This panel closes the upper front of a gas cabinet and carries its controls. It works indoors; 100 a year. The frame's opening is 848.4 × 298.2 mm; x and y run from its centre, seen from the front. Four M4 tabs, 24 × 20, are centred at (±412.2, ±137.1), 1.2 behind the frame's face.

At y 85.9 stand four valve necks, Ø14, at x −237, −38, 114 and 266, each turned with 0.3 N m, and a gauge case, Ø52, at x −328. A snap-in mains switch, 220 V, with a body 9 × 27, sits at (−368, −53.1). An M4 earth stud with a Ø9 flange is welded to the panel's back at (−320, −5), for the panel's own earth lead.

Three readouts centre on x −217, 38 and 293, y −55.1. From each centre: display 97 × 26 at (0, 27.5); switch bush Ø6, lamp Ø3 and potentiometer bush Ø7 at y −27.5, x −38, 0 and 38; press-in posts Ø4.2 at (±56, ±48). The front must lie flush.

Some thirty openings in one face, at 100 a year, suit a laser blank: no tool is needed. Mild steel DC01, 1.21 mm thick, puts the face flush when the panel lies on its tabs, and powder coating is enough indoors. The earth stud is welded on first, and its thread and flange are kept free of powder: a coated panel gets no sure earth through its screws.

The panel is 846.4 × 296.2, which leaves 1 mm all round. A flat sheet of that length would flex under the valves, so all four edges are folded back by 12 mm. The folds stop 28 mm from each corner, because the 24 × 20 tabs stand there; the flat ears left over lie on the tabs. Their Ø5 holes give the M4 screws half a millimetre of float each way.

The control openings are 0.2 over their bushes and necks, and the display windows 0.6 over the displays, so that a whole readout enters together. The switch window is 9.2 × 27.2 for its barbs. The post holes are 4.2, to the posts' own size, for pressing in. All these openings but the display windows are masked while the panel is coated: a coat of 0.08 would take 0.16 off each, which leaves the bushes 0.04 and keeps the posts out.

CAD program (CadQuery, mm):

```python
"""Gas panel."""

import cadquery as cq

T12 = 1.21
T19 = 1.9
T48 = 4.76
CASTOR_H = 81
UNDER = CASTOR_H + T48  # underside of the cabinet's frame, above the floor
PANEL_GAP, PANEL_FOLD, PANEL_EAR, PANEL_SCREW_IN = 1, 12, 28, 12
GAS_W = 950
GAS_H = 750
POST_W = 50.8
BEARER = 47.625
GAS_TOP_H = BEARER + T19
POST_H = GAS_H - GAS_TOP_H
SHELF_Z = 488
BAY_W = GAS_W - 2 * POST_W
UPPER_BAY = (BAY_W, UNDER + POST_H - SHELF_Z)
UPPER_Z = SHELF_Z + UPPER_BAY[1] / 2
READOUT_X, READOUT_PITCH, READOUT_Z = 38, 255, 582
LCD_W, LCD_H, LCD_UP, CONTROLS_DOWN, CONTROL_PITCH = 97, 26, 27.5, 27.5, 38
READOUT_BOARD = (120, 104)
GAS_SWITCH, GAS_SWITCH_X, GAS_SWITCH_Z = (12, 31), -368, 584
VALVE_Z = 723
VALVE_X = 114
VALVE_PITCH = 152
OUTLET_VALVE_X = -237
DIAL_X = -328
DIAL_CASE = 52
CHANNELS_X = [VALVE_X + k * VALVE_PITCH for k in (-1, 0, 1)]


def on(places, offsets):
    """Each of the offsets, taken from each of the places."""
    return [(x + dx, y + dy) for x, y in places for dx, dy in offsets]


def corners(w, h):
    return [(i * w / 2, j * h / 2) for i in (-1, 1) for j in (-1, 1)]


def channel(w, h, t, length, plane):
    """Bent sheet: a flat web with a fold down each side."""
    return (
        cq.Workplane(plane)
        .moveTo(w / 2, -h)
        .vLineTo(-2 * t)
        .tangentArcPoint((w / 2 - 2 * t, 0), relative=False)
        .hLineTo(-w / 2 + 2 * t)
        .tangentArcPoint((-w / 2, -2 * t), relative=False)
        .vLineTo(-h)
        .hLineTo(-w / 2 + t)
        .vLineTo(-2 * t)
        .tangentArcPoint((-w / 2 + 2 * t, -t), relative=False)
        .hLineTo(w / 2 - 2 * t)
        .tangentArcPoint((w / 2 - t, -2 * t), relative=False)
        .vLineTo(-h)
        .close()
        .extrude(length / 2, both=True)
    )


def cover_panel(opening):
    """A flush panel for a frame's opening: folded edges, and a flat ear with a screw hole at each corner."""
    w, h = (size - 2 * PANEL_GAP for size in opening)
    ear = PANEL_EAR - 1.5  # leaves a bend relief
    return (
        cq.Workplane("XY")
        .rect(w - 4 * T12, h - 4 * T12)
        .extrude(-T12)
        .union(channel(w, PANEL_FOLD, T12, h - 2 * PANEL_EAR, "XZ"))
        .union(channel(h, PANEL_FOLD, T12, w - 2 * PANEL_EAR, "YZ"))
        .pushPoints(corners(w - ear, h - ear))
        .rect(ear, ear)
        .extrude(-T12)
        .pushPoints(corners(opening[0] - 2 * PANEL_SCREW_IN, opening[1] - 2 * PANEL_SCREW_IN))
        .circle(5 / 2)
        .cutBlind(-T12)
    )


READOUTS = [(READOUT_X + k * READOUT_PITCH, READOUT_Z - UPPER_Z) for k in (-1, 0, 1)]
LCDS = on(READOUTS, [(0, LCD_UP)])
TOGGLES, PILOT_LAMPS, FLOW_POTS = (on(READOUTS, [(k * CONTROL_PITCH, -CONTROLS_DOWN)]) for k in (-1, 0, 1))
READOUT_HOLES = corners(READOUT_BOARD[0] - 8, READOUT_BOARD[1] - 8)
GAS_ROCKER = (GAS_SWITCH_X, GAS_SWITCH_Z - UPPER_Z)
VALVE_HOLES = [(x, VALVE_Z - UPPER_Z) for x in (*CHANNELS_X, OUTLET_VALVE_X)]
DIAL = (DIAL_X, VALVE_Z - UPPER_Z)

panel = (
    cover_panel(UPPER_BAY)
    .pushPoints(LCDS)
    .rect(LCD_W + 0.6, LCD_H + 0.6)
    .cutBlind(-T12)
    .pushPoints([GAS_ROCKER])
    .rect(GAS_SWITCH[0] - 2.8, GAS_SWITCH[1] - 3.8)
    .cutBlind(-T12)
)

for d, places in (
    (6.2, TOGGLES),
    (3.2, PILOT_LAMPS),
    (7.2, FLOW_POTS),
    (14.2, VALVE_HOLES),
    (DIAL_CASE + 0.2, [DIAL]),
    (4.2, on(READOUTS, READOUT_HOLES)),
):
    panel = panel.pushPoints(places).circle(d / 2).cutBlind(-T12)

result = panel
```
